- Ties the left and right posts of a toy tracked vehicle's frame together. Two of them also form its front bumper.
- The posts' facing surfaces are 56.2 mm apart. Each has a 4.9 mm pin hole on the member's centre line, with a recess at its mouth, 6.2 mm wide and 0.75 mm deep, that takes half of a pin's collar.
- The friction pins have a 4.96 mm shank that reaches 7.85 mm from the middle of a 5.9 x 1.6 mm collar. Lips of 5.3 mm at the tip must spread to hold.
- Other pieces are pinned on square to the member, 8 and 16 mm to either side of its middle.
- Pieces on the next 8 mm grid lines leave a room of 8 x 8 mm in section.
- Worst load: 5.2 N across the middle, when the toy is held down and both tracks push against an obstacle.
- Indoor use; pinned and unpinned by children.
- 600,000 a year.

The member has to take pins from its ends as well as across it, so it is an ABS moulding with two slides for the end holes. It is 55.8 mm long, which leaves 0.2 mm at each post, and 7.6 x 7.8 mm in section.

Five through holes lie 8 mm apart. Each end hole is 7 mm deep and opens into a window of 1.1 x 5.7 mm. Without the window, the pin's 5.3 mm lips would stay squeezed in the 4.9 mm hole and hold by friction alone.

Small pockets, 2.8 mm deep from both faces, thin the plastic between the through holes.

Bending at the middle is 5.2 N x 56 / 4 = 73 N mm. The section through a hole has a modulus of about 21 mm³, so the stress is about 3.5 MPa, far below what ABS bears.

The part in build123d (millimetres):

```python
"""Cross member 7."""

from functools import cache
from build123d import *

PITCH = 8
BEAM_W, BEAM_T = 7.4, 7.8
HOLE_D, RECESS_D, RECESS_DEEP = 4.9, 6.2, 0.75
POCKET_WALL, POCKET_DEEP = 1.2, 2.8
BOSS_D = 7.8  # the wall round a pin hole
DRAFT = 0.6
WINDOW_W, WINDOW_L = 5.7, 1.1  # opening behind a blind pin hole, in which the pin's lips spread


def turned(points):
    """A solid of revolution about z through (radius, z) points."""
    with BuildPart() as part:
        with BuildSketch(Plane.XZ) as outline:
            Polygon(*points, align=None)
        revolve(outline.sketch, Axis.Z)
    return part.part


@cache
def pin_hole(length=BEAM_T, d=HOLE_D):
    """The room of a pin hole along z, with a recess at each mouth."""
    top, seat = length / 2, length / 2 - RECESS_DEEP
    half = [(d / 2 + 0.05, seat), (RECESS_D / 2 - 0.02, seat), (RECESS_D / 2, top + 0.1), (0, top + 0.1)]
    return turned([(d / 2, 0)] + half + [(r, -z) for r, z in reversed(half)])


@cache
def pockets(span=PITCH):
    """The pockets that core a beam out from both faces, between two holes that lie span apart."""
    with BuildSketch() as outline:
        Rectangle(span - 3, BEAM_W - 2 * POCKET_WALL)
        with GridLocations(span, 0, 2, 1):
            Circle(BOSS_D / 2, mode=Mode.SUBTRACT)
        if span == PITCH:
            Rectangle(PITCH, 2.6, mode=Mode.SUBTRACT)
    with BuildPart() as room:
        for way in (1, -1):
            extrude(Pos(0, 0, way * BEAM_T / 2) * outline.sketch, POCKET_DEEP, dir=(0, 0, -way), taper=1.5)
    return room.solids()


def blind_hole(deep=PITCH - 0.9):
    """The room of a pin hole that enters at z = 0 and runs up z."""
    return turned([(0, -0.1), (RECESS_D / 2 + 0.02, -0.1), (RECESS_D / 2, 0.1 + RECESS_DEEP), (HOLE_D / 2 + 0.05, 0.1 + RECESS_DEEP), (HOLE_D / 2, deep), (0, deep)])


def window(deep):
    """The room behind a blind pin hole, raised along z from a parting at the origin; its short side lies along x."""
    with BuildPart() as room:
        with BuildSketch():
            Rectangle(WINDOW_L, WINDOW_W)
        extrude(amount=deep, taper=-DRAFT)
    return room.part


WINDOW_AT = PITCH - 1 + WINDOW_L / 2
length = 7

end = length * PITCH / 2
with BuildPart() as member:
    with BuildSketch():
        RectangleRounded(2 * end - 0.2, BEAM_W + 0.2, 0.5)
    extrude(amount=BEAM_T / 2, both=True, taper=DRAFT)
    with GridLocations(PITCH, 0, length - 2, 1):
        add(pin_hole(), mode=Mode.SUBTRACT)
    with GridLocations(PITCH, 0, length - 3, 1):
        add(pockets(), mode=Mode.SUBTRACT)
    for way in (1, -1):
        add(Plane((way * end, 0, 0), z_dir=(-way, 0, 0)) * blind_hole(), mode=Mode.SUBTRACT)
        for turn in (0, 180):
            add(Pos(way * (end - WINDOW_AT), 0, 0) * Rot(turn, 0, 0) * window(BEAM_T), mode=Mode.SUBTRACT)

result = member.part
```
